The last bone of a robot finger. End joint along x at the origin, z to the fingertip, palm toward -y. 800 a year, indoors.

- Joint: a fork with a 7.2 mm gap and R4.4 cheeks holds a 2 mm pin, on which two pressed bushes run, 3.02 across and 2.5 long. Travel 67°.
- A 1 mm link with a 4 mm eye pulls with up to 310 N on a 2 mm pin, 6 long, at y -3.1, z 2.9. A 1.8 mm spring hooks on a 1 mm pin at y 2.3, z -1.7.
- A sensor lead in a 1.6 mm sleeve, 3 long, passes forward at y = -3.1 to a contact block 3.2 wide, z 12.6 to 15.4, between y -2.2 and -0.8.
- The fingertip's shell slides on from +z and must come off by one M1.6 screw, at z = 16 from the back. The pad's pocket starts at z = 10.5; its floor runs from y = -4.9 to -3.4 at z = 19. The pad takes 5 N.

The joint end turns inside a fork, so I start from a turned rod of 7075-T6, 11.5 mm across with a ball end, and mill the flanks: a 7 mm tongue at the joint, 0.1 mm clear of each cheek, and 10 mm behind it.

A 2 mm saw slot, which ends 7 mm beyond the joint's axis, admits the link and the spring. It leaves two 2.5 mm walls, as long as the bushes. The link's 6 mm pin bears on 2 mm of each, with 310 / (2 x 2 x 2) = 39 MPa, so aluminium is enough.

The rod stops at z = 9.5, before the pad's pocket. From there a slim stem, 5 x 4.4 mm, runs to z = 19 behind the pad. Its palm face, at y = -0.8, is the seat for the contact block, and its thread takes the one screw. 5 N at the pad bends it by a few MPa only; the 1.5 mm fillets at its root are there for knocks. The lead's hole goes through the rod's 2.7 mm end wall and into the slot.

CAD program (CadQuery, mm):

```python
"""Finger tip core."""

import cadquery as cq

CORE_D, CORE_W = 11.5, 10
TONGUE_W = 7
CHEEK_R = 4.4
SHOULDER_GAP = 0.3
SLOT_W = 2  # the tip's slot goes through from palm to back, and leaves no bridge
SAW_R = 20  # the saw's radius
SLOT_END = 7
TIP_BODY, STEM_W, STEM_Y, STEM_R = 9.5, 5, (-0.8, 3.6), 1.5
STEM_END = 19
LEAD_WAY_D = 1.6
LEAD_WAY_Y = -3.1
TIP_GROMMET_L = 3
PIN_SEAT = 2
BUSH_D = 3
LEAD_IN = 0.3
PIN_LEAD_IN = 0.15
LINK_PIN = (-3.1, 2.9)
HOOK_PIN = 1
TIP_HOOK = (2.3, -1.7)
TIP_SCREW_Z = 16


def flats(width, z0, z1):
    return (
        cq.Workplane("XY", origin=(0, 0, z0))
        .pushPoints([(way * (width + CORE_D) / 2, 0) for way in (1, -1)])
        .rect(CORE_D, 2 * CORE_D)
        .extrude(z1 - z0)
    )


def slot():
    """What the slitting saw takes: a cut into the joint end."""
    return (
        cq.Workplane("YZ")
        .center(0, SLOT_END - SAW_R)
        .circle(SAW_R)
        .extrude(SLOT_W / 2, both=True)
    )


def ball_rod(end):
    r = CORE_D / 2
    return (
        cq.Workplane("XZ")
        .moveTo(0, -r)
        .threePointArc((r * 0.5**0.5, -r * 0.5**0.5), (r, 0))
        .lineTo(r, end)
        .lineTo(0, end)
        .close()
        .revolve(360, (0, 0), (0, 1))
    )


stem = (
    cq.Workplane("XY", origin=(0, sum(STEM_Y) / 2, TIP_BODY))
    .rect(STEM_W, STEM_Y[1] - STEM_Y[0])
    .extrude(STEM_END - TIP_BODY)
)
core = ball_rod(TIP_BODY).union(stem)
core = core.edges("|X").edges("<Z").fillet(STEM_R)
core = core.cut(flats(CORE_W, 0, STEM_END))
core = core.cut(flats(TONGUE_W, -CORE_D, CHEEK_R + SHOULDER_GAP))

# the bush's bore, chamfered at both mouths
flank = cq.Workplane("YZ", origin=(TONGUE_W / 2, 0, 0))
core = core.copyWorkplane(flank).pushPoints([(0, 0)]).hole(BUSH_D)
core = (
    core.edges("%CIRCLE")
    .edges(cq.selectors.BoxSelector((-TONGUE_W, -1, -1), (TONGUE_W, 1, 1)))
    .chamfer(LEAD_IN)
)
core = core.cut(slot())

# the pin's reamed hole, chamfered on the flank that it is pressed in from
core = (
    core.copyWorkplane(flank)
    .pushPoints([LINK_PIN])
    .cskHole(PIN_SEAT, PIN_SEAT + 2 * PIN_LEAD_IN, 90)
)
core = core.copyWorkplane(flank).pushPoints([TIP_HOOK]).hole(HOOK_PIN)

core = (
    core.copyWorkplane(cq.Workplane("XY", origin=(0, 0, TIP_BODY)))
    .pushPoints([(0, LEAD_WAY_Y)])
    .hole(LEAD_WAY_D, TIP_GROMMET_L)
)
core = (
    core.copyWorkplane(cq.Workplane("XZ", origin=(0, STEM_Y[0], 0)))
    .pushPoints([(0, TIP_SCREW_Z)])
    .hole(1.6, CORE_D)  # M1.6
)

result = core
```
